This is the left-hand guide on the hull for a scissor lift. One arm pivots at its rear; another slides along it.

Heights are from the hull's flat top, lengths forward from the rear pivot, widths from the crawler's mid-plane.
- Pivot: 8 mm shaft, 11 high, ending at width 50.
- Slider: 10 mm bush, also 11 high, travelling from 180 to 297. Its 15 mm flange bears at width 50, from outside. The arms reach out to 44.
- Hull: M4 threads at width 56.2, at −8, 91, 179 and 267. Its top is flat up to 289 and ends at width 62.
- Above: the lift's upper channel comes down to 39.7 when folded.

A stalled lift presses the slider down with 560 N and pulls the pivot up with 230 N. Grit and water everywhere. 100 a year.

The slider rubs in grit, so the guide is stainless steel rather than coated aluminium. I mill an angle from flat bar, because wall and foot want different thicknesses.

The wall is 5 mm thick, from width 45 to 50. It clears the arms by 1 mm and gives the slider's flange its face. The slot is 10.2 mm high for the 10 mm bush and runs to 303.5, which leaves 1.4 mm in front of the folded slider. The metal below it rests on the hull over nearly all the travel, so the 560 N goes straight down. A band of 6.9 mm closes the slot above. The whole rail is 23 mm high, well under the folded channel.

The foot is only 3 mm thick, because the slider's flange passes 3.5 mm above the hull. Its four screws are countersunk. The rearmost stands 8 mm behind the pivot, close to the 230 N pull. The pivot's hole is reamed for the shaft.

CAD program (CadQuery, mm):

```python
"""Left rail. x is the width from the crawler's mid-plane; y runs backward, with the rear pivot at 157; z is up, with the hull's flat top at 36."""

import cadquery as cq

CLEARANCE = {2: 2.4, 2.5: 2.9, 3: 3.4, 4: 4.5, 5: 5.5, 6: 6.6}
SUNK_HEAD = 2.24  # ISO 10642: head over thread
LEAD_IN = 0.4
TYRE_D = 230
AXLE_Z = TYRE_D / 2
HULL_H = 72
WALL_X = 45
WALL_T = 5
PIVOT_Y = 157
LOW_Z = 162
SLOT_Y, SLOT_H = (-146.5, 5), 10.2
PIN_D = 8
RAIL_Y, RAIL_TOP, RAIL_FOOT = (-160, 172), 59, (61.5, 3, -130)  # foot: outer edge, thickness, front end

TOP_Z = HULL_H / 2
RAIL_SCREWS = [(56.2, y) for y in (-110, -22, 66, 165)]
PIVOT_Z = LOW_Z - AXLE_Z


def slider_slot(z):
    return (
        cq.Workplane("YZ", origin=(WALL_X, sum(SLOT_Y) / 2, z))
        .rect(SLOT_Y[1] - SLOT_Y[0], SLOT_H)
        .extrude(WALL_T)
        .edges("|X")
        .fillet(2.1)
    )


def make_left_rail():
    wall = (
        cq.Workplane("XY", origin=(WALL_X, RAIL_Y[0], TOP_Z))
        .box(WALL_T, RAIL_Y[1] - RAIL_Y[0], RAIL_TOP - TOP_Z, centered=False)
        .edges("|X and <Y")
        .fillet(7)
        .edges("|X and >Y and >Z")
        .fillet(11)
    )
    foot = cq.Workplane("XY", origin=(WALL_X, RAIL_FOOT[2], TOP_Z)).box(
        RAIL_FOOT[0] - WALL_X, RAIL_Y[1] - RAIL_FOOT[2], RAIL_FOOT[1], centered=False
    )
    return (
        wall.union(foot)
        .cut(slider_slot(PIVOT_Z))
        .copyWorkplane(cq.Workplane("XY", origin=(0, 0, TOP_Z + RAIL_FOOT[1])))
        .pushPoints(RAIL_SCREWS)
        .cskHole(CLEARANCE[4], SUNK_HEAD * 4, 90)
        .copyWorkplane(cq.Workplane("YZ", origin=(WALL_X + WALL_T, 0, 0)))
        .pushPoints([(PIVOT_Y, PIVOT_Z)])
        .cskHole(PIN_D, PIN_D + 2 * LEAD_IN, 90)
    )


result = make_left_rail()
```
